This is the moving hand of a robot wrist, 1,500 a year, swinging in an 88 mm gap between two cheeks, whose round ends have a 99 mm radius about the bend axis; the datum is where the bend axis crosses the tool axis. At 40 mm to one side it meets a reducer output 122 mm across, with six M10 screws in pairs on a 92 mm circle and two 10 mm pins; at 40 mm to the other, a hub with a 56 mm spigot and six M6 on 72 mm. Ahead, an oil-filled flange reducer seats at 155 mm, with a 136 x 22 mm pilot and twelve M6 on 154 mm, behind which a bearing cartridge with an O-ring on its 56 mm spigot, a 90 x 12 mm flange on a 0.5 mm shim and six M6 on 72 mm ends at 131 mm; mitre gears of 50 mm pitch diameter meet inside, and the bend drive peaks at 2,400 N m.

Two gear axes cross inside this part, so its seats must hold position under load. I cast it in ductile iron with the gear room cored, then mill three sides.

The hub is 80 mm wide, leaving 4 mm to each cheek. From a 124 mm round hub, a waist of 78 x 90 mm runs forward and flares to the 168 mm reducer face. The waist leaves 11 mm of iron beside the 56 mm cartridge bore.

Six M10 screws at about 50 kN hold 6 × 50 × 0.15 × 0.046 = 2.1 kN m by friction. The two pins take the rest of the 2.4 kN m peak, so their holes are reamed.

The cartridge goes in from the front before the reducer covers it. Two opposite M14 ports reach the reducer's oil, so one can fill and the other drain. Reamed 8 mm holes set the zero of both axes.

CAD program (CadQuery, mm):

```python
"""Swivel housing."""

import math
import cadquery as cq

HAND = 215
PITCH = {6: 1, 10: 1.5, 14: 1.5}  # ISO 261
SHIM = 0.5
DOWEL, ZERO_PIN, OIL_PLUG = 10, 8, 10  # diameter of a dowel and of the gauge pin that finds an axis's zero; length of an oil plug

PAIRS = (-12, 12)
A5_OUT_PCD, A5_OUT_SCREW = 92, 10
A6_FLANGE, A6_PILOT = 168, 136
A6_INWARD = 22  # pilot's length from the seat toward the motor
A6_OUTWARD = 38  # seat to output face
A6_CASE_PCD, A6_CASE_SCREWS, A6_CASE_SCREW = 154, 12, 6
SPIGOT = 56
SPIGOT_FLANGE = 90
SPIGOT_PCD = 72
SWIVEL_HUB, SWIVEL_WIDTH, TOOL_FLANGE = 124, 80, (160, 22)
A6_SEAT = HAND - TOOL_FLANGE[1] - A6_OUTWARD
A5_ZERO = (72, 24)
A6_FRONT, A6_OIL_X, A6_OIL_Y = A6_SEAT - A6_INWARD - 2, 127, 82
A6_FLOOR = A6_FRONT - 12 - SHIM
A6_PILOT_X = 88


def drilling(places, d, depth, core, drilled, top=0, point=140):
    """Tools for a hole with a narrower, pointed drilling behind it, at the places on a workplane."""
    tip = drilled + core / 2 / math.tan(math.radians(point / 2))
    profile = [(0, -tip), (core / 2, -drilled), (core / 2, -depth), (d / 2, -depth), (d / 2, top), (0, top)]
    tool = cq.Workplane("XZ").polyline(list(dict.fromkeys(profile))).close().revolve(360, (0, 0), (0, 1)).val()
    return places.eachpoint(lambda loc: tool.moved(loc), True)


def taps(places, screw, depth):
    return drilling(places, screw, depth, screw - PITCH[screw], depth + 2 * PITCH[screw])


def oil_port(place):
    """The thread for a taper plug and the drilling from it into a reducer's oil."""
    return drilling(place, 14, OIL_PLUG + 3, 14 - PITCH[14], 30, top=1, point=118)


def zero_hole(place, depth):
    """One of the two reamed holes of a joint. A gauge pin through both, or a two-pin bridge across them, gives the controller its zero."""
    return drilling(place, ZERO_PIN, depth, ZERO_PIN - 0.2, depth, top=1, point=118)


def dowel_holes(places, depth=11):
    return drilling(places, DOWEL, depth, DOWEL - 0.2, depth + 1)


half = SWIVEL_WIDTH / 2

# hub, neck, flange and oil bosses
hub = cq.Workplane("XZ").circle(SWIVEL_HUB / 2).extrude(half, both=True)
neck = (
    cq.Workplane("YZ", origin=(20, 0, 0))
    .rect(SWIVEL_WIDTH - 2, 90)
    .extrude(98)
    .edges("|X")
    .fillet(16)
)
slope = math.atan2(A6_FLANGE / 2 - 42, 136 - 101)
setback = 8 * math.tan(slope / 2)  # from the flange's corner to the ends of its 8 mm radius
flange = (
    cq.Workplane("XY")
    .moveTo(101, 0)
    .lineTo(101, 42)
    .lineTo(136 - setback * math.cos(slope), A6_FLANGE / 2 - setback * math.sin(slope))
    .tangentArcPoint((136 + setback, A6_FLANGE / 2), relative=False)
    .lineTo(A6_SEAT, A6_FLANGE / 2)
    .lineTo(A6_SEAT, 0)
    .close()
    .revolve(360, (0, 0), (1, 0))
)
bosses = cq.Workplane("XZ", origin=(A6_OIL_X, 0, 0)).circle(12).extrude(A6_OIL_Y, both=True)

# bore through the hub, with the hub seat at its near end
hub_bore = (
    cq.Workplane("XY")
    .polyline([
        (0, -60), (25, -60), (25, -20), (30, -12), (30, 26), (SPIGOT / 2, 26.4),
        (SPIGOT / 2, half - 1), (SPIGOT / 2 + 1, half), (0, half),
    ])
    .close()
    .revolve(360, (0, 0), (0, 1))
)

# cartridge seat, cartridge room and A6 seat
lead = 1.2 / math.tan(math.radians(30))  # leads the O-ring in
flange_bore = (
    cq.Workplane("XY")
    .polyline([
        (0, 0), (0, (SPIGOT + 1) / 2), (A6_PILOT_X - 3, (SPIGOT + 1) / 2), (A6_PILOT_X - 3, SPIGOT / 2),
        (A6_FLOOR - lead, SPIGOT / 2), (A6_FLOOR, SPIGOT / 2 + 1.2),
        (A6_FLOOR, (SPIGOT_FLANGE + 1) / 2), (A6_FRONT, (SPIGOT_FLANGE + 1) / 2),
        (A6_FRONT, A6_PILOT / 2), (A6_SEAT - 1, A6_PILOT / 2), (A6_SEAT, A6_PILOT / 2 + 1), (A6_SEAT, 0),
    ])
    .close()
    .revolve(360, (0, 0), (1, 0))
)

body = hub.union(neck).union(flange).union(bosses).cut(hub_bore).cut(flange_bore)

# cartridge threads and A6 threads
cartridge_floor = cq.Workplane("YZ", origin=(A6_FLOOR, 0, 0))
front_face = cq.Workplane("YZ", origin=(A6_SEAT, 0, 0))
body = body.cut(taps(cartridge_floor.polarArray(SPIGOT_PCD / 2, 30, 360, 6), 6, 13))
body = body.cut(
    taps(front_face.polarArray(A6_CASE_PCD / 2, 180 / A6_CASE_SCREWS, 360, A6_CASE_SCREWS), A6_CASE_SCREW, 11)
)

# hub threads
near_face = cq.Workplane(cq.Plane((0, half, 0), (1, 0, 0), (0, 1, 0)))
body = body.cut(taps(near_face.polarArray(SPIGOT_PCD / 2, 30, 360, 6), 6, 12))

# A5 threads and dowel holes
far_face = cq.Workplane("XZ", origin=(0, -half, 0))
for angle in PAIRS:
    body = body.cut(taps(far_face.polarArray(A5_OUT_PCD / 2, 60 + angle, 360, 3), A5_OUT_SCREW, 18))
body = body.cut(dowel_holes(far_face.polarArray(A5_OUT_PCD / 2, 120, 120, 2), 12))

# zero holes
body = body.cut(zero_hole(cq.Workplane("ZX", origin=(A5_ZERO[0], half - 1, A5_ZERO[1])), 12))
body = body.cut(zero_hole(cq.Workplane("XY", origin=(A6_SEAT - 9, 0, A6_FLANGE / 2)), 8))

# oil ports
body = body.cut(oil_port(cq.Workplane("ZX", origin=(A6_OIL_X, A6_OIL_Y, 0))))
body = body.cut(oil_port(cq.Workplane("XZ", origin=(A6_OIL_X, -A6_OIL_Y, 0))))

result = body
```
